In a drawer oven, the heater nearest the mouth can be reached by hand when the drawer is open. This part keeps fingers and tall boards off its quartz tube but lets the heat through.

Take the tube's axis as datum, in mm:

- Tube 12 across, running the full width. It slides in endwise once the guard is in place, with caps 19 across on its ends.
- Above it is a flat steel plate, 304 long, underside 19.2 up, front edge 22 ahead of the axis. The guard is fixed to this plate. The strip from 12 to 20 ahead is free of holes. Two M4 screws with heads 7 across go up into the plate through the guard's floor, 120 to each side of the middle and 1 ahead of the axis.
- Hands come from the front and from below.
- Boards pass beneath, their tops 50 or more below the axis.
- A 12 mm finger must not touch the tube.
- Air at 280 °C, direct radiation and flux fumes.
- One in each oven, 2,000 ovens a year.

Radiant heat and flux leave bare 304 as the plain choice. The guard is 0.8 mm sheet, laser cut and folded, 304 long like the plate above it.

It has a front wall and a floor, the two sides a hand comes from, and a back wall. All three stand 6 mm from the glass. An 8 mm foot along the front wall's top lies against the plate for spot welds.

The front wall and the floor have 25 slots each, 18 x 9, at a pitch of 12, which opens about half of the floor to the radiation. A round-ended 12 mm finger sinks only 2 mm into a 9 mm slot, so its tip stays nearly 5 mm from the tube. The lowest face is 12.8 below the axis, far above the boards.

A guard that is open behind fails: a finger that comes up past the floor's rear edge and leans about 25° forward touches the tube. So the floor has a back wall, folded up 12 mm behind the axis to 11 above it, with slots 15 x 9 at the same pitch. The 8.2 mm left under the plate is too narrow for the finger. The tube's caps reach 9.5 mm from the axis, so they pass the back wall with 2.5 mm to spare.

CAD program (FreeCAD, mm):

```python
"""Tube guard. Spot welded under the baffle, the plate above the tube, it keeps fingers and boards off the front heater.

Drawn in the oven's coordinates: the tube's axis runs along x at y = 66, z = 146; the front is at -y and z points up.
"""

import math

import FreeCAD as App
import Part
from FreeCAD import Vector

RIGHT = Vector(1, 0, 0)
BACK, FRONT = Vector(0, 1, 0), Vector(0, -1, 0)
UP, DOWN = Vector(0, 0, 1), Vector(0, 0, -1)
LINER_T = 0.8
LINER_TOP = 189
AXIS_Y = 150  # middle of the oven's four tubes
BAFFLE_W = 304
PLENUM = 23
BAFFLE_Z = LINER_TOP - PLENUM - LINER_T
TUBES, TUBE_PITCH, TUBE_Z = 4, 56, 146
TUBE_YS = [AXIS_Y + TUBE_PITCH * (k - (TUBES - 1) / 2) for k in range(TUBES)]
TUBE_D = 12
CAGE_GAP, CAGE_LAP = 6, 8  # the guard round the front tube
CAGE_SLOT, CAGE_PITCH, CAGE_SLOTS = (18, 9), 12, 25
CAGE_BACK, CAGE_BACK_SLOT = 11, (15, 9)  # the back wall's height above the tube's axis, and its slots


def rounded(points, radii):
    """Face inside a closed outline, each corner rounded to its radius; 0 leaves it sharp."""
    corners = []
    for k, (p, r) in enumerate(zip(points, radii)):
        if r == 0:
            corners.append((p,))
            continue
        a = (points[k - 1] - p).normalize()
        b = (points[(k + 1) % len(points)] - p).normalize()
        half = a.getAngle(b) / 2
        reach = r / math.tan(half)
        middle = p + (a + b).normalize() * (r / math.sin(half) - r)
        corners.append((p + a * reach, middle, p + b * reach))
    edges = []
    for k, corner in enumerate(corners):
        edges.append(Part.LineSegment(corners[k - 1][-1], corner[0]).toShape())
        if len(corner) == 3:
            edges.append(Part.Arc(*corner).toShape())
    return Part.Face(Part.Wire(edges))


def bent(x, t, *path):
    """Section of a bent strip, at x. The corners (y, z) follow one face, with the metal on their left; the inside radius is t."""
    face = [Vector(x, *c) for c in path]
    lefts = [RIGHT.cross(b - a).normalize() for a, b in zip(face, face[1:])]
    other = [p + (m + n) * (t / (1 + m.dot(n))) for p, m, n in zip(face, [lefts[0], *lefts], [*lefts, lefts[-1]])]
    face_radii, other_radii = [0] * len(face), [0] * len(face)
    for k in range(1, len(path) - 1):
        left_turn = lefts[k - 1].cross(lefts[k]).x > 0
        face_radii[k], other_radii[k] = (2 * t, t) if left_turn else (t, 2 * t)
    return rounded(face + other[::-1], face_radii + other_radii[::-1])


def slot(centre, along, size=CAGE_SLOT):
    """Face of one slot, its length along the given direction and its width along x."""
    length, width = size
    side = RIGHT * (width / 2)
    end = along * ((length - width) / 2)
    tip = along * (length / 2)
    a, b = centre + end + side, centre + end - side
    c, d = centre - end - side, centre - end + side
    return Part.Face(Part.Wire([
        Part.Arc(a, centre + tip, b).toShape(),
        Part.LineSegment(b, c).toShape(),
        Part.Arc(c, centre - tip, d).toShape(),
        Part.LineSegment(d, a).toShape(),
    ]))


t, reach = LINER_T, TUBE_D / 2 + CAGE_GAP
y, z = TUBE_YS[0] - reach, TUBE_Z - reach
back, top = TUBE_YS[0] + reach, TUBE_Z + CAGE_BACK  # the gap left under the baffle is too narrow for a finger
section = bent(-BAFFLE_W / 2, t, (back, top), (back, z), (y, z), (y, BAFFLE_Z), (y - CAGE_LAP, BAFFLE_Z))
guard = section.extrude(RIGHT * BAFFLE_W)

# the slots start t clear of the sheet and end t beyond it
slots = []
for k in range(CAGE_SLOTS):
    x = CAGE_PITCH * (k - (CAGE_SLOTS - 1) / 2)
    slots.append(slot(Vector(x, TUBE_YS[0], z + t), FRONT).extrude(DOWN * (3 * t)))
    slots.append(slot(Vector(x, y + t, (z + BAFFLE_Z) / 2), UP).extrude(FRONT * (3 * t)))
    slots.append(slot(Vector(x, back - t, (z + top) / 2), DOWN, CAGE_BACK_SLOT).extrude(BACK * (3 * t)))

result = guard.cut(slots)
Part.show(result)
```
